This block closes the front of an electric actuator and steadies its 35 mm push rod. Heights are from the machine plate; the rod's axis is at 37 mm.

- Holds a bush, 39 mm outside and 20 mm long, and a scraper of 43 x 5 mm at the front.
- Front: a flange with four M6 screws, 20 mm to each side and 17 mm above and below the axis, and two 4 mm dowels at ±34, height 15.5.
- Rear: a base 82 mm wide and 31 mm high, with M5 threads at ±34, heights 7 and 24, and 4 mm dowels at ±28, height 21.5. Its channel is 48 mm wide.
- The carriage comes within 13 mm of the base's end; a 2 mm rubber ring goes between.
- A top cover, 58 mm wide and with its top at height 72, hangs on two 3 mm pins at ±23.5, height 67.3.
- Side covers lie against ±27 mm, each with one M3 screw, height free.
- Peak thrust 420 N. 2,000 a year.

The bush needs 20 mm of length and the scraper 5 mm, but a block that thick ahead of the base would lengthen the actuator. So the plate is 16 mm thick, and an 11 mm boss reaches back into the base's channel. Its lower flanks slope inward to clear the channel's walls, which leaves about 2.4 mm of metal round the bush at the thinnest place.

It is milled from 6061-T6 bar and anodised. The bush's seat, the rear face and its dowel holes are cut in one set-up, so the rod lines up with the base.

The M5 heads sink 6 mm and leave 10 mm of grip. The side covers' M3 holes sit at height 47.5. At the axis the wall beside the bush is 7.5 mm, and the 7.8 mm core hole would break through; higher up there is about 10 mm.

CAD program (CadQuery, mm):

```python
"""Front block."""

import math
import cadquery as cq

WIDTH = 82
AXIS = 37
SILL = 1  # the block ends this far above the machine plate
PITCH = {2.5: 0.45, 3: 0.5, 4: 0.7, 5: 0.8, 6: 1, 16: 2}
CLEAR = {2.5: 2.9, 3: 3.4, 4: 4.5, 5: 5.5, 6: 6.6}
COUNTERBORE = {5: 9.5, 6: 11}
BREAK, LEAD_IN = 0.3, 0.5
DOWEL_HOLE = 7
DOWEL_PRESS = 3.97
DOWEL_SLIP = 4.03
FLANGE_SCREW_X = 20
FLANGE_SCREW_Z = 17
FLANGE_DOWEL = (34, 15.5)
LEDGE_Z = 31
LEDGE_EDGE = 1.2
FOOT_EDGE = 0.8
END_SCREWS, END_DOWEL, END_GRIP = ((34, 7), (34, 24)), (28, 21.5), 10
TOP_W = 58
TOP_Z = 72
TOP_R = 6
PORT = (23.5, 67.3)
PIN_L = 10
PIN_PRESS = 2.97
PIN_OUT = 3
SIDE_T = 2
SIDE_X = TOP_W / 2 - SIDE_T
SIDE_SCREW_FRONT = (5.5, 47.5)  # M3, above the thin wall beside the bush
FRONT_T, FRONT_BOSS, FRONT_NECK_R = 16, 11, 5.5
FRONT_BOSS_SIDE, BOSS_R = ((SIDE_X, 61), (SIDE_X, 35.5), (10, 14.5)), 2
SCRAPER_D, SCRAPER_T, BUSH_D, BUSH_L, ROD_CLEAR = 43, 5, 39, 20, 36
REARWARD = (0, 1, 0)


def front(y):
    """A face at y that looks at the flange; its coordinates are x and z."""
    return cq.Workplane("XZ", origin=(0, y, 0))


def rear(y):
    """A face at y that looks back, toward the base; its coordinates are -x and z."""
    return cq.Workplane(cq.Plane((0, y, 0), (-1, 0, 0), REARWARD))


def side(x, y, z):
    """A place on a side face, looking outward."""
    return cq.Workplane(cq.Plane((x, y, z), (0, 1, 0), (math.copysign(1, x), 0, 0)))


def both(*spots):
    """Each spot on the right and on the left."""
    return [(way * x, v) for x, v in spots for way in (1, -1)]


def mirrored(half):
    """The whole outline, from its right half."""
    return [*half, *[(-x, z) for x, z in reversed(half)]]


def about_axis(x, z):
    return both((x, AXIS + z), (x, AXIS - z))


FLANGE_SCREWS = about_axis(FLANGE_SCREW_X, FLANGE_SCREW_Z)
FLANGE_TAP = (6, 12, 13.6)
FRONT_SIDE_TAP = (3, 7, 7.8)


def hole(body, face, spots, d, depth):
    """A hole into the face at each spot, with a lead-in chamfer."""
    return body.copyWorkplane(face).pushPoints(spots).cskHole(d, d + 2 * BREAK, 90, depth)


def tapped(body, face, spots, size, depth, core_depth):
    return (
        body.copyWorkplane(face)
        .pushPoints(spots)
        .hole(size, depth)
        .pushPoints(spots)
        .hole(size - PITCH[size], core_depth)
    )


def counterbored(body, face, spots, size, sink, through):
    return (
        hole(body, face, spots, COUNTERBORE[size], sink)
        .pushPoints(spots)
        .hole(CLEAR[size], through)
    )


def front_block_body():
    """As wide as the base below and as the top cover above."""
    w = WIDTH / 2
    half = [
        (w - FOOT_EDGE, SILL),
        (w, SILL + FOOT_EDGE),
        (w, LEDGE_Z - LEDGE_EDGE),
        (w - LEDGE_EDGE, LEDGE_Z),
        (TOP_W / 2, LEDGE_Z),
        (TOP_W / 2, TOP_Z),
    ]
    neck = cq.selectors.BoxSelector(
        (-TOP_W / 2 - 0.01, -1, LEDGE_Z - 0.01),
        (TOP_W / 2 + 0.01, FRONT_T + 1, LEDGE_Z + 0.01),
    )
    return (
        front(0)
        .polyline(mirrored(half))
        .close()
        .extrude(-FRONT_T)
        .edges("|Y and >Z")
        .fillet(TOP_R)
        .edges("|Y")
        .edges(neck)
        .fillet(FRONT_NECK_R)
    )


length = FRONT_T + FRONT_BOSS
boss = (
    front(FRONT_T)
    .polyline(mirrored(FRONT_BOSS_SIDE[::-1]))
    .close()
    .extrude(-FRONT_BOSS)
    .edges("|Y")
    .fillet(BOSS_R)
)

# scraper seat, rod clearance and bush seat, as radius and y
bore = (
    cq.Workplane("XY", origin=(0, 0, AXIS))
    .polyline(
        [
            (0, 0),
            (SCRAPER_D / 2 + LEAD_IN, 0),
            (SCRAPER_D / 2, LEAD_IN),
            (SCRAPER_D / 2, SCRAPER_T),
            (ROD_CLEAR / 2, SCRAPER_T),
            (ROD_CLEAR / 2, length - BUSH_L),
            (BUSH_D / 2, length - BUSH_L),
            (BUSH_D / 2, length - LEAD_IN),
            (BUSH_D / 2 + LEAD_IN, length),
            (0, length),
        ]
    )
    .close()
    .revolve(360, (0, 0), (0, 1))
)

block = front_block_body().union(boss).cut(bore)
block = tapped(block, front(0), FLANGE_SCREWS, *FLANGE_TAP)
block = counterbored(block, front(0), both(*END_SCREWS), 5, FRONT_T - END_GRIP, FRONT_T)
block = hole(block, front(0), both(FLANGE_DOWEL), DOWEL_PRESS, DOWEL_HOLE)
block = hole(block, rear(FRONT_T), both(END_DOWEL), DOWEL_SLIP, DOWEL_HOLE)
block = hole(block, rear(FRONT_T), both(PORT), PIN_PRESS, PIN_L - PIN_OUT)
y, z = SIDE_SCREW_FRONT
for x in (SIDE_X, -SIDE_X):
    block = tapped(block, side(x, FRONT_T + y, z), [(0, 0)], *FRONT_SIDE_TAP)

result = block
```
